The customer's arm bolts to this part, which turns in a crossed roller bearing. Heights are from the mounting face, positive toward the arm.

- Arm: face at 21.5, 64 mm pilot bore, six M6 screws on a 54 mm circle from 0°. It must be possible to push the arm off.
- Bearing: 5 mm rollers, crossed, on a 65 mm circle at height 7, inside a ring of 66 mm bore. A 64 mm seal lip runs between 12.5 and 17.5.
- Driving cup: flat boss at 2.5, six M4 screws on a 24 mm circle from 0° reaching to 7.5, four 4 mm dowels at 30°, 150°, 210° and 330° reaching to 8, and a 16 mm centring spigot reaching to 4.7.
- A fixed spigot ends at 2.
- A central plug, M15 × 1 with a 22 mm head, closes the middle over a 15.5 × 1.5 mm O-ring.

It carries 96 N m, 1,519 N radial, 2,267 N axial and 145 N m of tilt. Yearly need: 1,200.

Rollers, seal and arm all meet at about 64 mm diameter, so one piece serves as inner race, seal land and pilot. It is 100Cr6, turned, drilled and tapped soft. Track and seal land are induction-hardened and then ground.

The flange runs from 2.5 to 21.5. Its M6 threads are 9 mm deep, and their drilled holes stop about 2.3 mm short of the track's flank. The customer's own set screws in two more M6 holes between them, backed out by a key through the arm's plate, jack the arm off.

At the back, a 16 mm H6 bore centres the cup. The dowel holes are reamed through flange and cup in one set-up, so all four dowels share the torque: 96 / (4 × 0.012) = 2,000 N each without friction.

From the front, a 23 mm well takes the plug's head. Its floor at 11.5 has the O-ring's groove, and the M4 and dowel holes from behind stay blind below it.

CAD program (build123d, mm):

```python
"""Output flange. The load's flange, which is the crossed roller bearing's inner ring."""

import math
from build123d import *

EDGE = 0.3
ROOT_R = 0.5  # inside corners
TAP_DRILL = {3: 2.5, 4: 3.3, 5: 4.2, 6: 5.0}
DRILL_POINT = 140
PIN_FIT = 0.02  # stock reamers, this far under a pin to press it and over it to let it slide
CORD = 1.5
GLAND_DEPTH = 1.15
PLUG_ORING = 15.5
TRACK_D, TRACK_Z = 65, 7
ROLLER_D = 5
TRACK_HALF = ROLLER_D / math.sqrt(2)  # half the diagonal of the square track
RELIEF_W, RELIEF_DEPTH = 1, 0.2  # wheel relief at the bottom of each vee
OUTPUT_D, OUTPUT_Z, OUTPUT_EDGE = 64, 21.5, 0.8  # h7 pilot for the load
OUTPUT_PCD, OUTPUT_HOLES, OUTPUT_MOUTH = 54, 6, 6.6  # M6
OUTPUT_THREAD, OUTPUT_DRILL = 9, 10.7
JACK_BORE, JACK_DEPTH = 7, 1  # stepped mouths of the two jacking holes
RECESS_D, RECESS_Z = 31, 21
WELL_D = 23
WELL_Z, OUTPUT_BACK_Z, CENTRING_D, CENTRING_Z = 11.5, 2.5, 16, 5
PLUG_THREAD = 15
CUP_PCD, CUP_SCREWS, CUP_THREAD, CUP_DRILL = 24, 6, 6.2, 7.4  # M4
CUP_DOWEL_D, CUP_DOWEL_ANGLES, CUP_DOWEL_DEPTH = 4, (30, 150, 210, 330), 6.5  # they carry the output torque
HANGING = (Align.CENTER, Align.CENTER, Align.MAX)


def polar(d, angle):
    return (d / 2 * math.cos(math.radians(angle)), d / 2 * math.sin(math.radians(angle)))


def bolt_circle(d, count, first=0):
    return [polar(d, first + 360 * k / count) for k in range(count)]


OUTPUT_SPOTS = bolt_circle(OUTPUT_PCD, OUTPUT_HOLES)
JACK_SPOTS = bolt_circle(OUTPUT_PCD, 2, 90)
CUP_SPOTS = bolt_circle(CUP_PCD, CUP_SCREWS)
CUP_DOWEL_SPOTS = [polar(CUP_PCD, angle) for angle in CUP_DOWEL_ANGLES]


def half_section(*corners):
    """Half of a turned section in XZ. A corner is (diameter, z), or (diameter, z, chamfer or fillet, its size)."""
    with BuildSketch(Plane.XZ) as section:
        with BuildLine():
            Polyline([(d / 2, z) for d, z, *_ in corners], close=True)
        make_face()
        for d, z, ease, size in sorted((c for c in corners if len(c) == 4), key=lambda c: c[3]):
            ease(section.vertices().sort_by_distance((d / 2, z, 0))[0], size)
    return section.sketch


def point_length(d):
    return d / 2 / math.tan(math.radians(DRILL_POINT / 2))


def blind_hole(d, depth, thread=0):
    """The room of a drilled hole below z = 0; with a thread's length, of a hole tapped Md."""
    core = TAP_DRILL[d] if thread else d
    tapped = [(d, -thread), (core, -thread)] if thread else []
    with BuildPart() as hole:
        revolve(half_section((0, 0), (d, 0), *tapped, (core, -depth), (0, -depth - point_length(core))), Axis.Z)
    return hole.part


def from_front(spots, z):
    return [Location((x, y, z)) for x, y in spots]


def from_behind(spots, z):
    return [Location((x, y, z), (180, 0, 0)) for x, y in spots]


def track(land_d, stock=0):
    """Corners of the 90 degree roller track in the land of that diameter, from back to front, with grinding stock."""
    way = math.copysign(1, land_d - TRACK_D)
    half = TRACK_HALF - stock * math.sqrt(2)
    mouth = half - abs(land_d - TRACK_D) / 2
    throat, floor = TRACK_D + way * (2 * half - RELIEF_W), TRACK_D + way * 2 * (TRACK_HALF + RELIEF_DEPTH)
    flank = [(land_d, mouth), (throat, RELIEF_W / 2), (floor, RELIEF_W / 2)]
    return [(d, TRACK_Z - h) for d, h in flank] + [(d, TRACK_Z + h) for d, h in flank[::-1]]


def output_flange_section(stock=0):
    outside, gland_d, gland_z = OUTPUT_D + 2 * stock, PLUG_ORING + 2 * CORD, WELL_Z - GLAND_DEPTH
    back, front = OUTPUT_BACK_Z - stock, OUTPUT_Z + stock
    return half_section(
        (CENTRING_D, back, chamfer, EDGE + stock), (outside, back, chamfer, EDGE + 2 * stock), *track(outside, stock),
        (outside, front, chamfer, OUTPUT_EDGE + 2 * stock), (RECESS_D, front), (RECESS_D, RECESS_Z), (WELL_D, RECESS_Z, chamfer, EDGE),
        (WELL_D, WELL_Z, fillet, ROOT_R), (gland_d, WELL_Z), (gland_d, gland_z), (PLUG_THREAD, gland_z), (PLUG_THREAD, CENTRING_Z),
        (CENTRING_D, CENTRING_Z))


with BuildPart() as flange:
    revolve(output_flange_section(), Axis.Z)
    with Locations(from_front(OUTPUT_SPOTS + JACK_SPOTS, OUTPUT_Z)):
        add(blind_hole(6, OUTPUT_DRILL, OUTPUT_THREAD), mode=Mode.SUBTRACT)
    with Locations(from_front(OUTPUT_SPOTS, OUTPUT_Z)):
        Cone(0, OUTPUT_MOUTH / 2, OUTPUT_MOUTH / 2, align=HANGING, mode=Mode.SUBTRACT)
    with Locations(from_front(JACK_SPOTS, OUTPUT_Z)):
        Hole(JACK_BORE / 2, JACK_DEPTH)
    with Locations(from_behind(CUP_SPOTS, OUTPUT_BACK_Z)):
        add(blind_hole(4, CUP_DRILL, CUP_THREAD), mode=Mode.SUBTRACT)
    with Locations(from_behind(CUP_DOWEL_SPOTS, OUTPUT_BACK_Z)):
        add(blind_hole(CUP_DOWEL_D - PIN_FIT, CUP_DOWEL_DEPTH), mode=Mode.SUBTRACT)

result = flange.part
```
